Two of these ornaments sit side by side on top of a toy robot's head, jut forward over its brow and are its highest points; that makes 40,000 a year. Each has 16 mm of width on a flat roof with two 4.8 mm holes 8 mm apart, which go right through the 3.6 mm that it is thick there and widen to 5.4 mm at the top, and measured from the line through those holes the roof ends 4.2 mm in front, while from 7.9 mm in front the face's upper edge stands 1.2 mm above the roof. A child presses them on, and if the robot topples forward one of them may have to bear its whole weight of 8 N at the tip.

A bent strip does the job: 1.6 mm thick and 15.6 mm wide, which leaves 0.4 mm between the pair. It lies flat on the roof, steps up just ahead of the roof's end so that it passes over the face's edge, and runs forward to 18.8 mm, at most 6.8 mm above the roof. The bends have 3 mm radii on the upper side and 1.4 mm beneath, which makes the lower one 2 mm thick.

The load case is 8 N at the tip, with the roof's front edge as the fulcrum. The lever is 18.8 − 4.2 = 14.6 mm, so 117 N mm act on a section of 6.7 mm³: about 18 MPa, under half of what ABS yields at.

Two slit studs under the flat part spring into the roof's holes and keep the strip from turning. The load at the tip also pulls them upward. About the roof's edge they would have to hold 117 / 4.2 = 28 N; but once they have risen by 0.13 mm, the step, which clears the face's edge by only 0.1 mm, comes to rest on it, and 8 × 10.9 / 7.9 = 11 N is enough, under 6 N for each. Only the friction of their beads bears that, and I have no figure for it: pull a moulded strip off its roof first, and if it lets go below 11 N, the beads must grow from 4.9 to 5.0 mm.

I injection mould it in ABS. Strip and studs form between two mould halves that open up and down, and the gate goes on the rear edge, away from the tip that everyone sees. The studs' beads stand 0.1 mm proud of their shanks and catch in the lower half, so the cores of bores and slits must be drawn first; then the studs spring inward as the strip is pushed out.

CAD program (build123d, mm):

```python
"""Crest."""

import math
from functools import cache
from build123d import *

PITCH = 8
RECESS = 0.5
SLIT = 1.2
STUD_D, STUD_BEAD, STUD_ROOT, STUD_L, STUD_BORE, STUD_BOSS = 4.7, 4.9, 5.2, 3.8, 2.6, 6  # its halves spring into a hole
WALL = 1.6
DRAFT = 0.7
SLOPE = math.tan(math.radians(DRAFT))
BROW_W = 16
CREST = [(3.8, WALL), (-6.1, WALL), (-9.8, 6.8), (-18.8, 6.4)]
CREST_R = 3
CREST_T = WALL
X = Vector(1, 0, 0)
Z = Vector(0, 0, 1)


def turned(*points):
    """A solid of revolution about z, from (radius, z) points."""
    with BuildPart() as solid:
        with BuildSketch(Plane.XZ):
            Polygon(*points, align=None)
        revolve(axis=Axis.Z)
    return solid.part


def prism(outline, start, end, taper=DRAFT):
    """An outline that stands at z = start and narrows toward z = end."""
    with BuildPart() as solid:
        with BuildSketch(Plane.XY.offset(start)):
            add(outline)
        extrude(amount=end - start, dir=Z)
        walls = [face for face in solid.faces() if abs(face.normal_at().Z) < 0.5]
        draft(walls, Plane((0, 0, start), z_dir=(0, 0, end - start)), taper)
    return solid.part


def rounded(x0, x1, y0, y1, r):
    with BuildSketch() as outline:
        with Locations(((x0 + x1) / 2, (y0 + y1) / 2)):
            RectangleRounded(x1 - x0, y1 - y0, r)
    return outline.sketch


def centred(w, h, r):
    return rounded(-w / 2, w / 2, -h / 2, h / 2, r)


def add_at(points, feature, rotation=(0, 0, 0)):
    with Locations(*points):
        add(feature, rotation=rotation)


def row(count, start=None):
    start = -(count - 1) * PITCH / 2 if start is None else start
    return [start + k * PITCH for k in range(count)]


@cache
def stud(rise=0):
    """A slit stud with a bead near its tip, below z = 0, under a boss that rises so far."""
    r, bead, boss, bore = STUD_D / 2, STUD_BEAD / 2, STUD_BOSS / 2, STUD_BORE / 2
    top = [(boss, 0), (boss + SLOPE * rise, rise), (bore - SLOPE * rise, rise)] if rise else [(bore, 0)]
    shank = [(r - 0.2, -STUD_L), (bead, 0.6 - STUD_L), (bead, 1.1 - STUD_L), (r, 1.7 - STUD_L), (r, -RECESS), (STUD_ROOT / 2, 0)]
    with BuildPart() as solid:
        add(turned((bore + SLOPE * STUD_L, -STUD_L), *shank, *top))
        add(prism(centred(2 * STUD_BOSS, SLIT + 0.1, 0.2), -STUD_L, 0), mode=Mode.SUBTRACT)
    return solid.part


def inset_path(path, depth):
    """The corners of a path, moved so far down under it."""
    corners = [Vector(*p) for p in path]
    way = math.copysign(1, corners[-1].X - corners[0].X)
    normals = [(b - a).normalized().cross(Z) * way for a, b in zip(corners, corners[1:])]
    mitres = [normals[0], *((a + b) / (1 + a.dot(b)) for a, b in zip(normals, normals[1:])), normals[-1]]
    return [c + m * depth for c, m in zip(corners, mitres)]


def bent(path, radius, thick, x0, x1):
    """A panel from x0 to x1 whose outside follows a path in (y, z) with rounded bends."""
    inner = inset_path(path, thick)
    with BuildPart() as panel:
        with BuildSketch(Plane.YZ.offset(x0)):
            with BuildLine():
                FilletPolyline(*path, radius=radius)
                FilletPolyline(*inner, radius=max(radius - thick, 1))
                Line(path[0], inner[0])
                Line(path[-1], inner[-1])
            make_face()
        extrude(amount=x1 - x0, dir=X)
    return panel.part


@cache
def make_crest():
    with BuildPart() as crest:
        add(bent(CREST, CREST_R, CREST_T, 0.2 - BROW_W / 2, BROW_W / 2 - 0.2))
        add_at([(x, 0) for x in row(2)], stud())
    return crest.part


result = make_crest()
```
